Four of these hold a cargo drone's body above its two skids. Each leans 19° outward toward the ground.

Along the leg, from its lower end:
- A skid fitting holds the first 30 mm in a 20.1 mm bore.
- A clamp on the battery tray grips it at about 382 mm and braces it sideways.
- A socket under the body holds the top 35 mm, also in a 20.1 mm bore. An M3 bolt crosses it at 503.7 mm, parallel to the skid.
- The floors of the two bores are 525 mm apart.

At a hard landing the ground pushes up with 221 N, 128 mm outside the tray clamp. The leg must spring back from this with a factor of at least 2. It meets wet grass and stones. Keep it under 100 g. Production needs 1,200 a year.

The landing load bends the leg most at the tray clamp: 221 N × 128 mm = 28 N m. The bores fix the outside at 20 mm, so wall and alloy are left to choose.

A 1 mm wall has a section modulus of 270 mm³, which gives 105 MPa. Drawn 7075-T6 yields at more than four times that. The tube weighs 60 mm² × 525 mm × 2.8 g/cm³ = 88 g; a 1.5 mm wall would be well over the 100 g limit.

It is sawn to 525 mm, drilled once and anodised against wet grass. The only hole is 3.3 mm, right across for the upper bolt, 21 mm from the top end. It lies inside the body socket, well above the point of greatest bending. Skid fitting and tray clamp grip the plain tube, so they need no holes, and the clamp can settle at its own height.

The part in FreeCAD (millimetres):

```python
"""Leg."""

import math
import FreeCAD as App
import Part
from FreeCAD import Vector

ARM_Z = 558                                    # axis of the arm tubes
LEG_D, LEG_WALL = 20, 1
M3_CLEAR = 3.3
BLOCK_BOTTOM = -22
BOTTOM_T = 2
FLOOR_Z = ARM_Z + BLOCK_BOTTOM
BELLY_Z = FLOOR_Z - BOTTOM_T
FOAM_D = 36
SKID_Z = FOAM_D / 2
LEG_LEAN = 19
LEG_FOOT = 12
LEG_L = 525
SOCKET_SEAT = (BELLY_Z - SKID_Z) / math.cos(math.radians(LEG_LEAN)) - LEG_FOOT - LEG_L
SOCKET_BOLT = 30

LEG_BOLT_Z = LEG_L + SOCKET_SEAT - SOCKET_BOLT

tube = Part.makeCylinder(LEG_D / 2, LEG_L).cut(Part.makeCylinder(LEG_D / 2 - LEG_WALL, LEG_L))
bolt = Part.makeCylinder(M3_CLEAR / 2, 2 * LEG_D, Vector(0, -LEG_D, LEG_BOLT_Z), Vector(0, 1, 0))

result = tube.cut(bolt)
Part.show(result)
```
